The middle finger of a powered prosthetic hand needs a load-bearing core, which also drives the thumb through a link. Origin: the knuckle axle, x forward, z up towards the back of the hand.

The axle is a hexagon, 8 mm across flats, with two of its corners on the x axis. The link swings on a 4 mm pin at x = -3.1, z = -11.6. Across the hand, the core starts at its little-finger face, and the link runs 3.3 mm from that face. The plastic finger slides on from the front and must come off for service. Its centre line passes x/z 22/0, 39/-7 and 49/-24 to the tip at 51/-41, and it is at least 16 mm thick as far as 39/-7.

A clutch limits the axle to 8.7 N m. All of that may arrive at the fingertip, or at the link as 790 N. Quantity: one a year.

At 8.7 N m the tip, 65 mm from the axle, sees 133 N. A flat core on edge to that load is stiff and thin, so I cut it from 3 mm tempered 42CrMo4, which leaves 0.3 mm to the link. Zinc plating protects it.

A 16 mm hub surrounds the hexagon, which is broached to 8.05 mm. From it a tongue points 5° downward, along the straight part of the finger. It tapers from 11 to 6 mm wide over 39 mm, so the finger slides on easily. At x = 22 its lower edge is 6 mm below the centre line, which leaves 8 - 6 = 2 mm of plastic under it; at 9° downward it would be 7.6 mm below, and leave only 0.4 mm. Both its slots must match, so I ask the designers of the finger, and of the hand's shell in which the tongue swings, to turn theirs up by 4°, from 9° to 5° downward. The finger's screw hole must turn with its slot, which moves it by 2.4 mm. One M2.5 thread near the end keeps the finger on. Even if the section at that hole took the whole moment, it would see 133 × 36 / 20 = 240 MPa, far below yield.

The crank arm is 8 mm wide round the reamed 4 mm pin hole. The link's 790 N presses there with 790 / (4 × 3) = 66 MPa.

CAD program (build123d, mm):

```python
"""Crank core, drawn flat: x is forward, y is the brief's z, and z runs from the little-finger face toward the link."""

import math
from build123d import *

DOWN = (Align.CENTER, Align.CENTER, Align.MAX)


def polar(r, angle):
    return (r * math.cos(math.radians(angle)), r * math.sin(math.radians(angle)))


def belt_round(circles):
    """The outline that a band takes round circles (x, y, r), given anticlockwise."""
    pairs = list(zip(circles, [*circles[1:], circles[0]]))
    normals = [math.degrees(math.atan2(b[1] - a[1], b[0] - a[0]) - math.acos((a[2] - b[2]) / math.dist(a[:2], b[:2]))) for a, b in pairs]
    on = lambda c, angle: Vector(*c[:2]) + Vector(*polar(c[2], angle))
    with BuildSketch() as sketch:
        with BuildLine():
            for k, (a, b) in enumerate(pairs):
                ThreePointArc(on(a, normals[k - 1]), on(a, normals[k - 1] + (normals[k] - normals[k - 1]) % 360 / 2), on(a, normals[k]))
                Line(on(a, normals[k]), on(b, normals[k]))
        make_face()
    return sketch.sketch


def hexagon(flats):
    with BuildSketch() as sketch:
        RegularPolygon(flats / 2, 6, major_radius=False)
    return sketch.sketch


def drill(places, d, depth, sink=0.0, bore=None):
    """Holes that run down -z of each place, with a countersink of that diameter or a counterbore (diameter, depth)."""
    with Locations(*places):
        Cylinder(d / 2, depth, align=DOWN, mode=Mode.SUBTRACT)
        if sink:
            Cone(d / 2, sink / 2, (sink - d) / 2, align=DOWN, mode=Mode.SUBTRACT)
        if bore:
            Cylinder(bore[0] / 2, bore[1], align=DOWN, mode=Mode.SUBTRACT)


def on_top(points, z):
    return [Pos(x, y, z) for x, y in points]


HEX = 8
HEX_HOLE = HEX + 0.05
PIN_D = 4
CORE_T = 3
CORE_W = 8
CORE_HUB = 8
TONGUES, TONGUE_ROOT, TONGUE_TIP = ((37, -17), (39, -5), (34, -9)), 5.5, 3  # length and angle of each; half widths
TONGUE_SCREW = 4
CRANK = 12
CRANK_ANGLE = 255


def tongue(length, grown=0.0):
    return belt_round([(0, 0, TONGUE_ROOT + grown), (length, 0, TONGUE_TIP + grown)])


def tongue_screw(place, length):
    """The tapped hole of the tongue that lies along x at a place, z outward."""
    return place * Pos(length - TONGUE_SCREW, 0, CORE_T)


def core_outline(finger, *arms):
    """A hub with a tongue and arms, each (length, angle)."""
    with BuildSketch() as outline:
        Circle(CORE_HUB)
        if finger:
            add(tongue(finger[0]), rotation=finger[1])
        for length, angle in arms:
            with Locations(polar(length / 2, angle)):
                SlotCenterToCenter(length, CORE_W, rotation=angle)
    return outline.sketch


CRANK_CORE = (TONGUES[1], (CRANK, CRANK_ANGLE))


def core_screw(outline):
    length, angle = outline[0]
    return tongue_screw(Rot(0, 0, angle), length)


def hex_core(outline):
    with BuildPart() as core:
        extrude(core_outline(*outline), CORE_T)
        extrude(hexagon(HEX_HOLE), CORE_T, mode=Mode.SUBTRACT)
        drill([core_screw(outline)], 2.5, CORE_T)
    return core.part


with BuildPart() as core:
    add(hex_core(CRANK_CORE))
    drill(on_top([polar(CRANK, CRANK_ANGLE)], CORE_T), PIN_D, CORE_T)

result = core.part
```
